Both ends of a press lever need a cap, so 8,000 a year. The lever is a plated steel bar 14 mm in diameter, its end edges rounded to 4.5 mm, with a groove of 1 mm radius running round it 8 mm from the end.

The cap has two jobs. It softens the end for the palm. It also keeps the 0.4 kg bar from dropping out of the shaft it slides through, whose 14.25 mm hole is countersunk to 18.5 mm. The cap strikes that countersink each time the bar is slid to its limit. It goes on by hand, without glue, and must stay on in oil and under a worker's pull.

It has to grip, survive knocks and still go on by hand, so it is a soft moulding: black TPU of about 95 Shore A, which resists oil.

The bore is 13.2 mm at the bottom and 13.6 mm at the mouth, so it stays stretched over the 14 mm bar along its whole length. That taper is also the draft that releases the core. Friction alone could creep off, so a bead of 1 mm radius sits 8 mm from the bar's end and snaps into the groove. The material is soft enough for the bead to strip off the core, which saves a moving tool part.

Only the inner half of the bead's circle is drawn, with its back buried in the wall. A full circle would be 16 mm across, where the outer wall is only 15.8 mm, and would break through the outside as a ring 0.1 mm high and 0.9 mm wide that would catch in the mould cavity.

The wall is an even 1.2 mm. It makes the rim 16 mm across as moulded and about 16.4 mm when stretched over the bar, too large for the 14.25 mm hole but small enough to land in the countersink. The inside corner follows the bar's 4.5 mm rounding. Overall length is 18 mm.

CAD program (FreeCAD, mm):

```python
"""Lever cap. As moulded; it stretches over the end of the lever, which lies at its origin."""

from math import radians, sin, tan
import FreeCAD as App
import Part
from FreeCAD import Vector

LEVER_D = 14
LEVER_R = 4.5
CAP_L, CAP_WALL = 18, 1.2
CAP_BORE, CAP_DRAFT = 13.2, 0.6
CAP_LIP_R = CAP_BORE / 2 + CAP_L * tan(radians(CAP_DRAFT))
BEAD_R, BEAD_AT = 1, 8  # a bead in each cap snaps into a groove of the lever


def corner_arc(before, corner, after, radius):
    """The arc that rounds a corner, running from the side of before to that of after."""
    u = (before - corner).normalize()
    v = (after - corner).normalize()
    half = u.getAngle(v) / 2
    setback = radius / tan(half)
    middle = corner + (u + v).normalize() * (radius / sin(half) - radius)
    return Part.Arc(corner + u * setback, middle, corner + v * setback)


r, lip, mouth = CAP_BORE / 2, CAP_LIP_R, CAP_WALL - CAP_L
axis_in, axis_out = Vector(0, 0, 0), Vector(0, 0, CAP_WALL)
lip_in, lip_out = Vector(lip, 0, mouth), Vector(lip + CAP_WALL, 0, mouth)
inner = corner_arc(axis_in, Vector(r, 0, 0), lip_in, LEVER_R)
outer = corner_arc(lip_out, Vector(r + CAP_WALL, 0, CAP_WALL), axis_out, LEVER_R + CAP_WALL)
section = Part.Face(Part.Wire([
    Part.makeLine(axis_in, inner.StartPoint),
    inner.toShape(),
    Part.makeLine(inner.EndPoint, lip_in),
    Part.makeLine(lip_in, lip_out),
    Part.makeLine(lip_out, outer.StartPoint),
    outer.toShape(),
    Part.makeLine(outer.EndPoint, axis_out),
    Part.makeLine(axis_out, axis_in),
]))

# the bead's inner half; a full circle would break through the outside
bead_top = Vector(LEVER_D / 2, 0, BEAD_R - BEAD_AT)
bead_tip = Vector(LEVER_D / 2 - BEAD_R, 0, -BEAD_AT)
bead_bottom = Vector(LEVER_D / 2, 0, -BEAD_R - BEAD_AT)
bead_section = Part.Face(Part.Wire([
    Part.Arc(bead_top, bead_tip, bead_bottom).toShape(),
    Part.makeLine(bead_bottom, bead_top),
]))

cap = section.revolve(Vector(0, 0, 0), Vector(0, 0, 1), 360)
bead = bead_section.revolve(Vector(0, 0, 0), Vector(0, 0, 1), 360)
cap = cap.fuse(bead)

result = cap
Part.show(result)
```
